The front gland of an air cylinder closes the bore, guides the rod and stops the piston. Depths are from the housing's front face; nothing may stand proud of it.

The housing has a 22.4 H8 seat from 3.0 to 7.1 mm deep, ending in a step. Behind the step the bore is 20.6 mm, and a 1.5 mm air drilling enters it at 10 mm. A retaining ring in front of the gland occupies 1.7 to 2.9 mm; its lugs reach in to 8 mm from the axis. Leave 0.1 mm between gland and groove, whose rear wall is at 3.0 mm, so that the ring always enters.

The rod is 9.98 h7, ground. The piston group's 13 mm stop must land at 11.5 mm. Use a 10 x 14 x 2.8 U-cup on the rod and a 19.5 x 1.5 O-ring in the seat.

It is pushed forward with 591 N at proof pressure, and by end blows of about 2.5 kN. The rod carries no side load. Greased, unoiled air, 5 million cycles. We need 50,000 a year.

With no side load, the gland can guide the rod itself, without a bush. I turn it from aluminium 6061-T6 and hard anodise it for wear.

The flange is 22.3 mm across and 4.0 mm long, from the step to 0.1 mm short of the ring groove. Its O-ring groove has a 20 mm root, which leaves 1.2 mm for the 1.5 mm cord.

A 16.5 mm nose carries the stop face back to 11.5 mm, where a 2.5 kN blow on about 33 mm² gives 76 MPa. It leaves about 2 mm all round for air from the drilling.

In front, a 13 mm boss lengthens the guide by 2.5 mm. It clears the ring's lugs by 1.5 mm and, with the gland pushed forward, stays 0.4 mm below the housing face.

The guide bore is 10.03 mm, 0.05 over the rod. The U-cup sits in a 14 x 3.2 mm groove inside it, with guide surface on both sides. Guide, flange and grooves are cut in one chucking, so that they share an axis.

The part in build123d (millimetres):

```python
"""Collar. Its z runs to the rear from the flange's front face, which lies 3.1 mm behind the housing's front face."""

from build123d import *

ROD_SIZE = 10
ROD_D = ROD_SIZE - 0.02  # with its band, inside the f8 that the rod seal is made for
BREAK, ROOT_R = 0.2, 0.4  # broken edges and the roots of turned shoulders
GROOVE_W = 1.3
GROOVE_Z = 1.7
SEAT_Z = GROOVE_Z + GROOVE_W
SEAT_D = 22.4
SEAT_DEPTH = 7.1
COLLAR_PLAY = 0.1  # behind the groove, so that the circlip always goes in
COLLAR_Z = SEAT_Z + COLLAR_PLAY
BOSS_D, BOSS_H, GUIDE_EDGE = 13, 2.5, 0.4
GUIDE_D = ROD_D + 0.05
COLLAR_D, FLANGE_L = SEAT_D - 0.1, SEAT_DEPTH - COLLAR_Z
NOSE_D, COLLAR_L = 16.5, 8.4  # air from the front port flows round the nose
GASKET_CORD = 1.5
GASKET_ROOT = 20
GASKET_W = 2
GASKET_Z = 1.3
CUP_D = 14
CUP_Z = 1.2
CUP_ROOM = 3.2
UP = (Align.CENTER, Align.CENTER, Align.MIN)


def circles(part, d):
    """The round edges of that diameter, from front to rear."""
    return part.edges().filter_by(GeomType.CIRCLE).filter_by(lambda e: abs(2 * e.radius - d) < 1e-3).sort_by(Axis.Z)


with BuildPart() as collar:
    Cylinder(COLLAR_D / 2, FLANGE_L, align=UP)
    Cylinder(NOSE_D / 2, COLLAR_L, align=UP)
    with Locations((0, 0, -BOSS_H)):
        Cylinder(BOSS_D / 2, BOSS_H, align=UP)
    Hole(GUIDE_D / 2)
    chamfer(circles(collar, GUIDE_D), GUIDE_EDGE)
    chamfer([*circles(collar, COLLAR_D), circles(collar, BOSS_D)[0], circles(collar, NOSE_D)[-1]], BREAK)
    fillet([circles(collar, BOSS_D)[-1], circles(collar, NOSE_D)[0]], ROOT_R)
    with BuildSketch(Plane.XZ):
        with Locations((GASKET_ROOT / 2, GASKET_Z)):
            Rectangle(GASKET_CORD, GASKET_W, align=Align.MIN)
        with Locations((0, CUP_Z)):
            Rectangle(CUP_D / 2, CUP_ROOM, align=Align.MIN)
    revolve(axis=Axis.Z, mode=Mode.SUBTRACT)

result = collar.part
```
